The robot's 51 V power gear needs a base inside the body, above the floor.

Datum: x from the mid-plane, y rearward from the front pair of pillars. The pillars have M6 threads at x = ±300, y = 0 and 215. Everything else is held by M4 screws from below, 8 mm deep in each device:
- supply unit: (90, 23), (−60, −33)
- 24 V converter: (192, 45), (138, −45)
- 12 V converter: (−108, 45), (−162, −45)
- contactors: x = 184, 116, −56, −124 at y = 105
- main fuse: x = −205.5, y = 125 and 165
- minus bar: x = −110 and 150, y = 177
- current sensor: x = 187.5 and 223.5, y = 244

There is room for x = ±330 and y = −100 to 285. Gear and cables weigh about 5 kg; allow 150 N in jolts. Cables carry up to 235 A, and a dropped spanner must not find a live frame. 25 a year.

Live studs stand all over this base, so it should be an insulator itself. A metal plate would put a conductor right under them. Phenolic laminate insulates, stays stiff beside warm cable lugs, and can be cut and drilled in any workshop.

I make it 8 mm thick. The 150 N in the middle of the 600 mm between pillars is 22.5 N m, only 6.5 MPa across the full width. The thickness also suits the screws: M4 × 16 passes 8 mm of panel and reaches 8 mm into each device.

The outline is 630 × 324 mm, from y = −67 to 257. That takes in every device, with at least 13 mm from any hole's centre to the edge, and leaves space all round for cables to turn down. Corners have a 10 mm radius so they don't chafe them.

There are four 6.6 mm holes for the pillars and sixteen of 4.5 mm for the devices. All are plain through holes, because threads in laminate would strip.

The model, in FreeCAD:

```python
"""Power panel. Its top face is z = 0; y runs from the robot's own origin, so the front pair of pillars is at y = -415."""

import math
import FreeCAD as App
import Part
from FreeCAD import Vector


def polar(radius, angle):
    return radius * math.cos(math.radians(angle)), radius * math.sin(math.radians(angle))


def ring(diameter, count, start=0):
    """Spots evenly spaced on a bolt circle."""
    return [polar(diameter / 2, start + 360 * k / count) for k in range(count)]


CLEAR = {3: 3.4, 4: 4.5, 5: 5.5, 6: 6.6, 8: 9, 10: 11, 12: 13, 16: 16.5}  # clearance holes
SIDES = {"left": 1, "right": -1}
BOTH = tuple(SIDES.values())
CELL_POST = (123, 16, 7)
CELL_ROWS = {-267: 1, -89: -1, 89: 1, 267: -1}  # x, and the side on which each row's two ends lie
END_X = [x + side * CELL_POST[0] / 2 for x, side in CELL_ROWS.items()]
PILLARS = [(side * 300, y) for side in BOTH for y in (-415, -200)]
POWER_PANEL_T = 8
POWER_HALF = 315
POWER_Y = (-482, -158)
FUSE_AT = (END_X[0], -270)
FUSE_SCREWS = ring(40, 2, 90)
CURRENT_SENSOR_AT = (END_X[-1], -171)
CURRENT_SENSOR_SCREWS = ring(36, 2)
FEED_X = {"plus": (150, -90), "minus": (90, -150)}
CONTACTOR_Y = -310
CONTACTOR_SCREWS = ring(68, 2)
MINUS_BAR_Y = -238
MINUS_BAR_SCREWS = [(-110, 0), (150, 0)]
BOXES = {
    "Supply unit": ((170, 76, 36), (15, -420)),
    "Converter 24 V": ((74, 110, 36), (165, -415)),
    "Converter 12 V": ((74, 110, 36), (-135, -415)),
}


def holes(shape, diameter, spots):
    """Holes square to the panel, right through."""
    return shape.cut([Part.makeCylinder(diameter / 2, POWER_PANEL_T + 2, Vector(x, y, -POWER_PANEL_T - 1)) for x, y in spots])


def block(xs, ys, zs, radius):
    """A block between limits; radius rounds its upright corners."""
    height = zs[1] - zs[0]
    lump = Part.makeBox(xs[1] - xs[0], ys[1] - ys[0], height, Vector(xs[0], ys[0], zs[0]))
    upright = [e for e in lump.Edges if abs(e.BoundBox.ZLength - height) < 0.01]
    return lump.makeFillet(radius, upright)


def about(centre, spots):
    return [(centre[0] + x, centre[1] + y) for x, y in spots]


def box_screws(name):
    x, y, _ = BOXES[name][0]
    return [(way * (x / 2 - 10), way * (y / 2 - 10)) for way in BOTH]


POWER_SCREWS = [*about(FUSE_AT, FUSE_SCREWS), *about((0, MINUS_BAR_Y), MINUS_BAR_SCREWS), *[spot for x in FEED_X["plus"] for spot in about((x, CONTACTOR_Y), CONTACTOR_SCREWS)],
                *about(CURRENT_SENSOR_AT, CURRENT_SENSOR_SCREWS), *[spot for name in BOXES for spot in about(BOXES[name][1], box_screws(name))]]

panel = block((-POWER_HALF, POWER_HALF), POWER_Y, (-POWER_PANEL_T, 0), 10)
panel = holes(panel, CLEAR[6], PILLARS)
panel = holes(panel, CLEAR[4], POWER_SCREWS)

result = panel
Part.show(result)
```
